A pair of greased gears runs in a shallow room in the side of a robot's hand. This part closes the room.

- The room's rim is flat and 12 mm wide. Its outer edge follows two arcs, R81 about the datum and R61 about x = 108 mm, joined by straight tangents.
- Ten M5 threads in the rim: five at R75 about the datum, at 80° to 280° in steps of 50°. Three at R55 about x = 108, at 0° and ±75°. Two at R65 about x = 54, at ±80°.
- The screws are M5 × 10. They need at least 6 mm of thread.
- A rubber gasket, 0.8 mm thick when squeezed, lies on the rim.
- Screw heads on the gear shafts turn 0.5 mm below the rim's face.
- IP54, with weld spatter outside. The hand should stay light.
- 3,000 a year.

With screw heads turning just below the rim, the cover can't dip into the room. A flat sheet on the gasket clears them by 1.3 mm, and its outline and holes follow the rim.

That leaves thickness and material. At 3 mm, the screws keep 10 − 3 − 0.8 = 6.2 mm in the rim. The sheet is also stiff enough to press the gasket between screws that stand at most 67 mm apart. Aluminium 5052 makes it about 0.25 kg, where steel would weigh 0.74 kg at the far end of the arm.

The sheet is laser-cut, so outline and ten 5.5 mm holes come from one program with no press tool. Tumbling takes off the burrs, which would otherwise cut the gasket, and powder coating protects the outside.

The part in CadQuery (millimetres):

```python
"""Wrist cover."""

import math
import cadquery as cq

CLEAR = {4: 4.5, 5: 5.5, 6: 6.6, 8: 9, 10: 11, 12: 13.5, 16: 17.5, 20: 24}


def polar(r, angle, about=(0, 0)):
    return about[0] + r * math.cos(math.radians(angle)), about[1] + r * math.sin(math.radians(angle))


GEAR_MODULE = 2
CROSS_TEETH = 64
LAY_TEETH = 44
LAY_X = GEAR_MODULE * (CROSS_TEETH + LAY_TEETH) / 2
COVER_R = (81, 61)
COVER_T = 3
COVER_BOLTS = [
    *(polar(COVER_R[0] - 6, a) for a in range(80, 281, 50)),
    *(polar(COVER_R[1] - 6, a, (LAY_X, 0)) for a in (-75, 0, 75)),
    *(polar(sum(COVER_R) / 2 - 6, a, (LAY_X / 2, 0)) for a in (-80, 80)),
]


def link(r0, r1, span):
    """The outline round two circles that lie span apart."""
    touch = math.degrees(math.acos((r0 - r1) / span))
    return (
        cq.Workplane("XY")
        .moveTo(*polar(r0, touch))
        .threePointArc((-r0, 0), polar(r0, -touch))
        .lineTo(*polar(r1, -touch, (span, 0)))
        .threePointArc((span + r1, 0), polar(r1, touch, (span, 0)))
        .close()
    )


result = (
    link(*COVER_R, LAY_X)
    .extrude(COVER_T)
    .faces(">Z")
    .workplane(origin=(0, 0, 0))
    .pushPoints(COVER_BOLTS)
    .hole(CLEAR[5])
)
```
